The fixed part of a small outrunner motor carries its stator and bearings and bolts to a 6 mm arm. Heights are from the arm's upper face, in mm.

- Four M3 screws on a 19 circle reach 4.0 above the arm; they must not touch the windings, which begin at 6.2.
- Stator: bore 13.04, 9 tall, lower face at 8.2, bonded on.
- Two ball bearings, 5 x 11 x 5: the lower one's underside at 3.5, the upper one's top at 17.5. The rotor's lift of 22 N pulls the lower bearing upward.
- Magnets turn 0.2 outside the stator; the bearings must run true to it.
- The rotor's ring, 33 across, begins at 8.
- Three leads, 2.2 thick, come in side by side along the arm, and air must reach the coils.
- Torque: 0.38 N m at peak.
- 48,000 a year.

Everything here is centred on one axis, so the base is turned from aluminium 7075-T6 bar; the feet are milled and tapped afterwards.

The tube is 13 mm outside, with a step of 14.5 mm that stops the stator at 8.2. Inside, a 4 mm long shoulder bored 9.6 parts the bearings, and the lower one is pulled against it by the lift. The seats are 10.985 mm, a light press, set with retaining compound because aluminium grows more than steel when hot. That leaves 1.0 mm of wall. With 0.2 mm of air at the magnets, the seats are held to 0.02 mm in position.

Four scallops of 7 mm radius cut the 25 mm flange into feet, so leads and air pass between them. At the waist 2.1 mm of wall remains. The feet are 4 mm high, just the screws' reach, which ends 2.2 mm below the windings. Peak torque puts only 0.38 / 0.0095 / 4 = 10 N on each screw.

The part in build123d (millimetres):

```python
"""Motor base."""

from build123d import *

MOTOR_PCD = 19
FOOT_H, BASE_D, BASE_WAIST, SCALLOP_R = 4, 25, 7.6, 7
LEAD_IN = 0.3
TUBE_D, TUBE_H, STATOR_SEAT_D, TUBE_BORE = 13, 17.5, 14.5, 9.6
BEARING_D = 11
BEARING_W = 5
LOW_BEARING_Z = 3.5
BEARING_SEAT = BEARING_D - 0.015  # N6, with retaining compound for when the motor is hot
STATOR_Z = 8.2
BASE_UP = (Align.CENTER, Align.CENTER, Align.MIN)


def outline(corners, plane=Plane.XY):
    """A face from corners (x, y) or (x, y, radius)."""
    with BuildSketch(plane) as sketch:
        Polygon(*[c[:2] for c in corners], align=None)
        for x, y, r in (c for c in corners if len(c) > 2 and c[2]):
            fillet(sketch.vertices().sort_by_distance((x, y, 0))[0], r)
    face = sketch.sketch.face()
    return face if face.normal_at().dot(plane.z_dir) > 0 else -face


def turned(points):
    """A solid of revolution about z from (radius, z)."""
    return Solid.revolve(outline(points, Plane.XZ), 360, Axis.Z)


with BuildPart() as part:
    with BuildSketch():
        Circle(BASE_D / 2)
        with PolarLocations(BASE_WAIST + SCALLOP_R, 4):
            Circle(SCALLOP_R, mode=Mode.SUBTRACT)  # four feet; air and leads pass between them
    extrude(amount=FOOT_H)
    add(turned([(0, FOOT_H), (STATOR_SEAT_D / 2, FOOT_H), (STATOR_SEAT_D / 2, STATOR_Z), (TUBE_D / 2, STATOR_Z), (TUBE_D / 2, TUBE_H - LEAD_IN), (TUBE_D / 2 - LEAD_IN, TUBE_H), (0, TUBE_H)]))
    r, low, high = BEARING_SEAT / 2, LOW_BEARING_Z + BEARING_W, TUBE_H - BEARING_W
    add(turned([(0, 0), (r + LEAD_IN, 0), (r, LEAD_IN), (r, low), (TUBE_BORE / 2, low), (TUBE_BORE / 2, high), (r, high), (r, TUBE_H - LEAD_IN), (r + LEAD_IN, TUBE_H), (0, TUBE_H)]), mode=Mode.SUBTRACT)
    with PolarLocations(MOTOR_PCD / 2, 4, 45):
        Cylinder(1.5, FOOT_H, align=BASE_UP, mode=Mode.SUBTRACT)  # M3

result = part.part
```
